- Joins the earth cores of the supply and house cables in a wall-hung voltage stabiliser, with a third connection to its case.
- It sits on a bracket sloping at 40°. The fitter works from below, so mouths face down the slope and clamp screws away from the bracket.
- Datum: the bracket's face, midway between two terminal strips; y up the slope.
- The strips' walls stand at x ±20.5 mm, from y -13 to 23. Each strip has a single fixing screw and must be kept from turning.
- The strips' outer clamp screws lie at y -4; the earth clamps should line up with them.
- The bracket has M4 threads at x ±6.75, y 5.5.
- Cable cores are 10 mm² copper and need mouths of at least 8 mm. The case lead's ferrule is 4.9 mm thick.
- In a 6 kA fault, conduct better than the cores do.
- 3,000 a year, used indoors.

Three wires have to meet in a solid piece that conducts better than they do. A brass block of 40 x 20 x 16 mm does that. Its weakest section, through an outer bore and its clamp thread, is 20 x 16 - 20 x 8.5 - 6 x 6 = 114 mm². At about a quarter of copper's conductivity that equals some 28 mm² of copper, against 10 mm² in a core.

The length of 40 mm leaves 0.5 mm to the strip on each side, so the bar's flat ends also stop the strips from turning.

The cable cores get 8.5 mm bores and the case lead a 6.5 mm one. Over each bore is an M6 clamp thread, in line with the strips' screws and at least 6 mm long. The two fixing holes pass between the bores, with 1.25 mm of brass on either side.

C360 cuts clean threads. The block is sawn from flat bar and needs only drilling and tapping in a jig, then tumbling and tinning.

The part in FreeCAD (millimetres):

```python
"""Earth terminal bar."""

import FreeCAD as App
import Part
from FreeCAD import Vector

CLEAR_M4 = 4.5
STRIP_BORE = 8.5
STRIP_SCREWS = 18
EARTH_BAR, EARTH_BAR_AT, EARTH_AXIS = (40, 20, 16), -5, 5.75  # joins both cables' earth cores; its ends keep the strips from turning
EARTH_WAYS = ((-14.5, STRIP_BORE), (0, 6.5), (14.5, STRIP_BORE))  # place and bore; the middle way takes the lead to the case
EARTH_CLAMP_Y = -STRIP_SCREWS / 2 - EARTH_BAR_AT
EARTH_FIXING = (13.5, 5.5)  # two M4: apart, and from the bar's middle


def grid(dx, dy, nx=2, ny=2, at=(0, 0)):
    return [(at[0] + (i - (nx - 1) / 2) * dx, at[1] + (j - (ny - 1) / 2) * dy) for i in range(nx) for j in range(ny)]


EARTH_BAR_HOLES = grid(EARTH_FIXING[0], 0, 2, 1, (0, EARTH_FIXING[1]))

bar = Part.makeBox(*EARTH_BAR, Vector(-EARTH_BAR[0] / 2, -EARTH_BAR[1] / 2, 0))
for x, bore in EARTH_WAYS:
    way = Part.makeCylinder(bore / 2, 2 * EARTH_BAR[1], Vector(x, EARTH_CLAMP_Y - EARTH_BAR[1], EARTH_AXIS), Vector(0, 1, 0))
    screw = Part.makeCylinder(6 / 2, EARTH_BAR[2], Vector(x, EARTH_CLAMP_Y, EARTH_AXIS))  # M6
    bar = bar.cut(way).cut(screw)
for x, y in EARTH_BAR_HOLES:
    bar = bar.cut(Part.makeCylinder(CLEAR_M4 / 2, EARTH_BAR[2] + 2, Vector(x, y, -1)))

result = bar.removeSplitter()
Part.show(result)
```
